This bridge joins the two legs of a tilting cradle and carries a camera housing with a 30× zoom. Datum: the point on its top face midway between the legs and straight above the tilt axis; y forward.

- Legs: inner faces 160 mm apart. Each has three holes for M5 screws at y −48, −8 and 32, 15 mm below the top.
- Housing: a flat floor on the top face, held by four M5 screws from below at x ±39, y −38 and 22. Their heads are 5 mm high, and of their 16 mm length 10 mm must enter the housing.
- The tilt axis lies 112 mm below the top. A fixed round body of 63 mm radius sits about it, and nothing may come within 70 mm of the axis.
- Cable glands hang from the housing behind y −73.
- Housing and optics: 5.5 kg, centred 42 mm above the top face, knocks of 3 g.
- Outdoors; water must not collect.
- We need 300 a year.

The zoom picture asks for stiffness, the tilt drive for low mass. A block milled from 6061 plate and hollowed from below gives both, and its open side faces down, so no water stands in it when the camera is level.

It is 160 × 113 × 30 mm, from y −65 to 48. The rear edge stays 8 mm ahead of the glands, and the underside lies 82 mm from the axis.

The top is 6 mm thick, as the housing's screws want. The walls against the legs are 18 mm, because each holds M5 threads 11 mm deep with their drill points. Front and rear walls carry no screws and are 4 mm; they work as ribs 30 mm high. Pocket corners have 10 mm radii, so a stout cutter can clear them.

At 3 g the load is 5.5 × 9.81 × 3 = 162 N, or 27 N for each of the six leg screws. Fore and aft it acts 57 mm above them, which adds 162 × 57 / (4 × 40) = 58 N on the outer four. Both are little for M5.

The part in CadQuery (millimetres):

```python
"""Platform. z = 0 is its top."""

import cadquery as cq

PITCH = {2: 0.4, 3: 0.5, 4: 0.7, 5: 0.8, 6: 1, 8: 1.25, 12: 1.5}
CLEAR = {2: 2.4, 3: 3.4, 4: 4.5, 5: 5.5, 6: 6.6, 8: 9}
LEG_X = 80
PLATFORM_YS = (-65, 48)
PLATFORM_H = 30
PLATFORM_WALL = 12
PLATFORM_TOP = 6
LEG_SCREW_YS, CAMERA_SCREWS, CAMERA_SCREW_Y = (-48, -8, 32), (78, 60), -8
SIDES = (-1, 1)


def tap(body, plane, points, size, depth):
    """Blind threads, drilled three pitches deeper."""
    return (
        body.copyWorkplane(cq.Workplane(plane))
        .pushPoints(points)
        .hole(size, depth)
        .pushPoints(points)
        .hole(size - PITCH[size], depth + 3 * PITCH[size])
    )


back, front = PLATFORM_YS
middle = (back + front) / 2

platform = cq.Workplane("XY", origin=(0, middle, 0)).rect(2 * LEG_X, front - back).extrude(-PLATFORM_H)

pocket = (
    cq.Workplane("XY", origin=(0, middle, -PLATFORM_TOP))
    .rect(2 * (LEG_X - PLATFORM_WALL - 6), front - back - 8)
    .extrude(-PLATFORM_H)
    .edges("|Z")
    .fillet(10)
)
platform = platform.cut(pocket)

platform = (
    platform.copyWorkplane(cq.Workplane("XY", origin=(0, CAMERA_SCREW_Y, 0)))
    .rarray(*CAMERA_SCREWS, 2, 2)
    .hole(CLEAR[5], PLATFORM_TOP)
)

for side in SIDES:
    end = cq.Plane(origin=(side * LEG_X, 0, -PLATFORM_H / 2), xDir=(0, 1, 0), normal=(side, 0, 0))
    platform = tap(platform, end, [(y, 0) for y in LEG_SCREW_YS], 5, 11)

result = platform
```
